If the power fails, a fitter must still be able to shift our solenoid pilot valve by pushing a rod into the end of the magnet's tube. This plunger passes the push to the armature, and it carries the tube's only moving seal.

Zero is the valve body's end face. The tube is 18 mm inside up to a floor at 56 mm, and a 7.7 mm hole runs from there to the tube's end at 73 mm. The hole's inner edge has a 0.5 mm chamfer. At rest the armature's back lies at 54 mm. The plunger must push it 3 mm and must never come out through the hole.

The seal is a 6 × 1 mm FKM O-ring. It must stay in the hole throughout the stroke.

Pushing takes up to 39 N plus seal friction, and we allow 50 N with the drain unpressurised. Drain oil can reach 206 bar. The coil round the tube runs hot. 3,000 a year, please.

Oil at 206 bar tries to push the plunger out with π/4 × 7.7² × 20.6 = 960 N. A head on the inside holds it: 12 mm wide and 2 mm thick, it fills the space between armature and floor. Round the stem the head bears 960/(π × 7.65 × 2) = 20 MPa in shear.

I turn the plunger from C360 brass. It machines easily and isn't magnetic, so the head keeps a 2 mm magnetic gap behind the armature. A steel head would help the tube's end to pull the armature back.

The stem is 7.65 mm in diameter, for a sliding fit, and ends flush with the tube, where a rod can reach it but nothing knocks it. The O-ring's groove is 6 mm in diameter and 1.3 mm wide, which squeezes the cord by 15%. It starts at 63 mm, so after 3 mm of travel the ring is still well inside the hole.

CAD program (OpenSCAD, mm):

```openscad
// Override plunger.

$fn = 96;

CHAMFER = 0.5;
PLUNGER_RING = [6, 1];
PILOT_STROKE = 3;
TUBE_FLOOR = 56;
TUBE_END = 73;
POLE_FACE = 28;
SLIP = 0.05;
ARMATURE_L = 23;
PLUNGER_BORE = 7.7;
PLUNGER_HEAD_D = 12;
PLUNGER_GROOVE_AT = 63;
PLUNGER_GROOVE_W = 1.3;
ARMATURE_AT = POLE_FACE + PILOT_STROKE;
PLUNGER_AT = ARMATURE_AT + ARMATURE_L;

// A solid of revolution about z, from [diameter, z] corners.
module turned(outline) {
    rotate_extrude()
        polygon([for (p = outline) [p[0] / 2, p[1]]]);
}

stem = PLUNGER_BORE - SLIP;
start = PLUNGER_GROOVE_AT;
end = PLUNGER_GROOVE_AT + PLUNGER_GROOVE_W;

turned([
    [0, PLUNGER_AT],
    [PLUNGER_HEAD_D, PLUNGER_AT],
    [PLUNGER_HEAD_D, TUBE_FLOOR],
    [stem, TUBE_FLOOR],
    [stem, start],
    [PLUNGER_RING[0], start],
    [PLUNGER_RING[0], end],
    [stem, end],
    [stem, TUBE_END - CHAMFER],
    [stem - 2 * CHAMFER, TUBE_END],
    [0, TUBE_END]
]);
```
